- Keeps rain and spray off the electronics in a quadcopter's nose, and carries a radar on top.
- Datum: airframe centre in the arm plane; x left, y to the tail, z up, in mm.
- Below: a tray, x = ±203, y = -484 to -316, rim at z = -71. Its posts end at (±168, -412, 54) and (±119, -360, 92); screws come up through them.
- Camera: its mask, 138 x 46, faces forward at y = -466, z = -70 to -24. Ahead of the mask its body, 124 wide and z = -70 to -27, reaches y = -492, where its ends stand in the cover's window, and the lens passes through to y = -508; so the cover comes down 12 mm ahead of its place and slides back. Below the mask, the tray's front edge and an apron under it, x = ±78 at y = -482 and down to z = -94, close the window.
- Radar: 72 across, base at z = 148, y = -429, screws at x = ±24, lead in the middle. Its cap has an 88.4 bore and lands at z = 134, with screws front and back at z = 139.5.
- Behind: a battery, x = ±144, front at y = -306, with two runners that stand out to y = -310 at x = ±57.5, and between them a latch whose sprung barb stands out to y = -311 until its key is pressed; lifted out upward.
- Bolt heads and arm roots reach z = 44 behind y = -365. Leads pass at x = 118 to 170, up to z = 62.
- Sun, pesticide, knocks. 400 a year.

The shape is large, curved and full of openings, and 400 a year pays for a mould. ASA stands up to sun without paint. The wall is 3 mm.

The radar's tower is part of the cover: a spigot 88 mm across and 14 mm high, with a shoulder for the cap and pads inside for its screws. Four bosses meet the tray's posts, and their screws come from below, so they let no water in from above.

Two wings reach back beside the battery, about 8 mm clear of its rim. The wall between them leans away from the battery: at its lower edge, z = 47, it stands at y = -311.7, under 2 mm clear of the runners and 0.7 mm clear of the latch's barb, which the key draws in as the battery is lifted. Below z = 47 the cover is cut away behind y = -369, which leaves 3 mm over the bolt heads. Two notches let the leads out.

Outer walls have 1.5 degrees of draft. The edges of the lower openings lean 3.5 degrees, because the mould's halves shut on each other there and would scuff on upright faces. Only the camera's window faces forward and needs a slide. The holes in the tower's side are drilled.

CAD program (CadQuery, mm):

```python
"""Nose cover."""

import math
import cadquery as cq

LEFT, RIGHT = 1, -1
SIDES = (LEFT, RIGHT)
COVER_WALL, COVER_DRAFT, COVER_EAVE = 3, 1.5, 47  # wall
CREASE_R, CORNER_R, EAVE_R = 6, 12, 4
INSIDE_R, ROOT_R = 1.5, 0.8  # inside corners of mouldings: between walls, and at the roots of ribs and bosses
SHUT_OFF, OPEN_X = 3.5, 250  # the edges of the covers' openings lean by this angle, for the mould's halves shut on each other there
NOSE_CREASES = (0, 64, 88, 136, 158, 182, 216)
NOSE_ROWS = [(-510, (27, 28, 36, 32, 26, 22, 0)), (-450, (60, 60, 71, 68, 58, 56, 28)), (-380, (92, 91, 106, 104, 87, 84, 52)),
             (-310, (111, 110, 126, 126, 102, 99, 64)), (-230, (119, 118, 134, 134, 109, 105, 70))]
NOSE_PLAN = [(0, -503), (85, -491), (135, -465), (196, -442), (211, -420), (211, -236), (148, -236), (148, -308), (0, -308)]
NOSE_CHIN, NOSE_SKIRT, NOSE_ARCH_Y, CAMERA_WINDOW = -94, -76, -369, (70, -88, -22)
NOSE_TOWER_Y, NOSE_TOWER_D, NOSE_TOWER_Z, TOWER_SPIGOT = -429, 88, (134, 229), 14
COVER_POSTS = [(168, -412, 54), (119, -360, 92)]  # x, y, height of the joint
Z = cq.Vector(0, 0, 1)
ALONG_X, ALONG_Y = cq.Plane.named("YZ"), cq.Plane.named("XZ")  # sketches in (y, z) rising along x, and in (x, z) rising along -y


def mirrored(half):
    """A whole outline from its half at positive x."""
    return [*half, *((-p[0], *p[1:]) for p in reversed(half) if p[0])]


def corners(u0, u1, v0, v1, r=0):
    return [(u0, v0, r), (u1, v0, r), (u1, v1, r), (u0, v1, r)]


def outline(points, plane, w=0):
    """A wire through corners (u, v) or (u, v, radius), at height w over the plane."""
    ring = [plane.toWorldCoords((p[0], p[1], w)) for p in points]
    face = cq.Face.makeFromWires(cq.Wire.makePolygon(ring, close=True))
    for p, corner in zip(points, ring):
        if len(p) > 2 and p[2]:
            vertex = min(face.Vertices(), key=lambda v: (v.Center() - corner).Length)
            face = face.fillet2D(p[2], [vertex])
    return face.outerWire()


def prism(points, w0, w1, plane):
    return cq.Workplane(plane).add(outline(points, plane, w0)).toPending().extrude(w1 - w0)


def inset(points, by):
    """An anticlockwise outline moved inward; its corner radii follow."""
    out = []
    for a, b, c in zip([points[-1], *points], points, [*points[1:], points[0]]):
        m, n = (Z.cross(cq.Vector(*q[:2]) - cq.Vector(*p[:2])).normalized() for p, q in ((a, b), (b, c)))
        moved = cq.Vector(*b[:2]) + (m + n) * (by / (1 + m.dot(n)))
        out.append((moved.x, moved.y, *(r and r - math.copysign(1, m.cross(n).z) * by for r in b[2:])))
    return out


def drafted(points, w0, w1, draft, plane):
    """A prism that narrows from w0 to w1."""
    far = inset(points, abs(w1 - w0) * math.tan(math.radians(draft)))
    if any(len(p) > 2 for p in points):
        return cq.Workplane(plane).add(outline(points, plane, w0)).add(outline(far, plane, w1)).toPending().loft(ruled=True)
    near, far = ([plane.toWorldCoords((*p, w)) for p in ring] for ring, w in ((points, w0), (far, w1)))
    sides = [[near[k - 1], near[k], far[k], far[k - 1]] for k in range(len(near))]
    faces = [cq.Face.makeFromWires(cq.Wire.makePolygon(ring, close=True)) for ring in (near, far, *sides)]
    return cq.Workplane(obj=cq.Solid.makeSolid(cq.Shell.makeShell(faces)).fix())


def rod(d, w0, w1, spots, draft):
    """Round bosses or holes; they narrow from w0 to w1."""
    way, high = Z * math.copysign(1, w1 - w0), abs(w1 - w0)
    far = d / 2 - high * math.tan(math.radians(draft))
    return cq.Workplane().newObject([cq.Solid.makeCone(d / 2, far, high, cq.Vector(x, y, w0), way) for x, y in spots])


def turned(profile):
    """A profile of (radius, height) revolved about the tower's axis."""
    plane = cq.Plane((0, NOSE_TOWER_Y, 0), (1, 0, 0), (0, -1, 0))
    return cq.Workplane(plane).add(outline(profile, plane)).toPending().revolve(360, (0, 0, 0), (0, 1, 0))


def roofed(creases, rows, plan, low, wall):
    """A cover's skin, or with a wall its room: creased roof sections, trimmed to a drafted plan."""
    sections = []
    for y, heights in rows:
        ridge = mirrored(list(zip(creases, heights))[::-1])
        section = inset([(-creases[-1] - 20, low - 20), (creases[-1] + 20, low - 20), (creases[-1] + 20, heights[-1] - 6), *ridge, (-creases[-1] - 20, heights[-1] - 6)], wall * 1.05)
        sections.append(cq.Wire.makePolygon([cq.Vector(x, y, z) for x, z in section], close=True))
    part = cq.Workplane(obj=cq.Solid.makeLoft(sections))
    part = part.edges().filter(lambda e: e.BoundingBox().ylen > 50 and 1 < abs(e.Center().x) < creases[-1] - 5).fillet(CREASE_R - wall)

    ground = [p for p in mirrored(plan) if p[0] or not any(q[1] == p[1] and q[0] for q in plan)]
    walls = drafted(inset(ground, wall), low, 160, COVER_DRAFT, cq.Plane.named("XY"))
    walls = walls.edges().filter(lambda e: e.BoundingBox().zlen > 50).fillet(CORNER_R - wall)
    part = part.intersect(walls)

    roof, sides = ([edge for face in part.faces().vals() if (face.normalAt().z > 0.3) == upper for edge in face.Edges()] for upper in (True, False))
    eaves = [edge for edge in roof if any(edge.isSame(other) for other in sides)]
    return part.newObject(eaves).fillet(INSIDE_R if wall else EAVE_R)


def cover_bosses(room):
    for x, y, z in COVER_POSTS:
        spots = [(x, y), (-x, y)]
        room = room.cut(rod(9.6, z + 30, z, spots, 1))
        room = room.edges().filter(
            lambda e: e.BoundingBox().zmin > z + 1 and math.hypot(abs(e.Center().x) - x, e.Center().y - y) < 5
        ).fillet(ROOT_R)
        room = room.union(rod(3.5, z, z + 16, spots, 0.6))
    return room


def lean(height):
    return height * math.tan(math.radians(SHUT_OFF))


def camera_window():
    x, sill, top = CAMERA_WINDOW
    return drafted([(-x - 4, sill - 1, 6), (x + 4, sill - 1, 6), (x + 1, top + 1, 17), (-x - 1, top + 1, 17)], 540, 480, COVER_DRAFT, ALONG_Y)


r, low = NOSE_TOWER_D / 2, NOSE_TOWER_Z[0]
top, w = low + TOWER_SPIGOT, COVER_WALL

# skin, with a radius where the tower meets the roof
skin = roofed(NOSE_CREASES, NOSE_ROWS, NOSE_PLAN, NOSE_CHIN, 0)
skin = skin.union(turned([(0, 20), (r + 7, 20), (r + 3, low), (r, low, ROOT_R), (r - 0.3, top), (0, top)]))
skin = skin.edges(
    cq.selectors.BoxSelector((-r - 8, NOSE_TOWER_Y - r - 8, 20), (r + 8, NOSE_TOWER_Y + r + 8, low - 10), boundingbox=True)
).fillet(INSIDE_R)

# room
room = roofed(NOSE_CREASES, NOSE_ROWS, NOSE_PLAN, NOSE_CHIN, w)
room = room.union(turned([(0, 10), (r + 7.3 - w, 10), (r + 3 - w, low - w, INSIDE_R), (r - w, low - w + 1), (r - 0.3 - w, top - w, INSIDE_R), (0, top - w)]))
room = cover_bosses(room)
for k in (1, -1):  # pads for the cap's screws
    room = room.cut(drafted(corners(-3.5, 3.5, *sorted((k * (r - 7), k * (r - 1)))), top, low + 1, 1, cq.Plane((0, NOSE_TOWER_Y, 0))))

# openings
openings = camera_window()
for k in SIDES:
    openings = openings.union(prism([(k * 92, NOSE_CHIN), (k * OPEN_X, NOSE_CHIN), (k * OPEN_X, NOSE_SKIRT), (k * 136, NOSE_SKIRT)], 300, 550, ALONG_Y))
for k in SIDES:  # lets the wires out
    openings = openings.union(prism([(k * (118 - lean(24)), 40), (k * (170 + lean(24)), 40), (k * 170, 64, 6), (k * 118, 64, 6)], 190, 318, ALONG_Y))
knee = COVER_EAVE - 14
openings = openings.union(prism([(NOSE_ARCH_Y - lean(knee - NOSE_CHIN), NOSE_CHIN), (-180, NOSE_CHIN), (-180, COVER_EAVE), (NOSE_ARCH_Y + 22, COVER_EAVE, 10), (NOSE_ARCH_Y, knee, 10)], -OPEN_X, OPEN_X, ALONG_X))

part = skin.cut(room).cut(openings)

# bores in the tower
RADAR_TOWER_SCREW = 24
tower_top = (0, NOSE_TOWER_Y, top)
part = part.cut(cq.Workplane("XY", origin=tower_top).circle(18 / 2).extrude(-COVER_WALL))
part = part.cut(cq.Workplane("XY", origin=tower_top).pushPoints([(k * RADAR_TOWER_SCREW, 0) for k in SIDES]).circle(4.5 / 2).extrude(-COVER_WALL))
for k in SIDES:
    part = part.cut(cq.Workplane("XZ", origin=(0, NOSE_TOWER_Y + k * r, low + 5.5)).circle(2.3 / 2).extrude(k * 8))

result = part
```
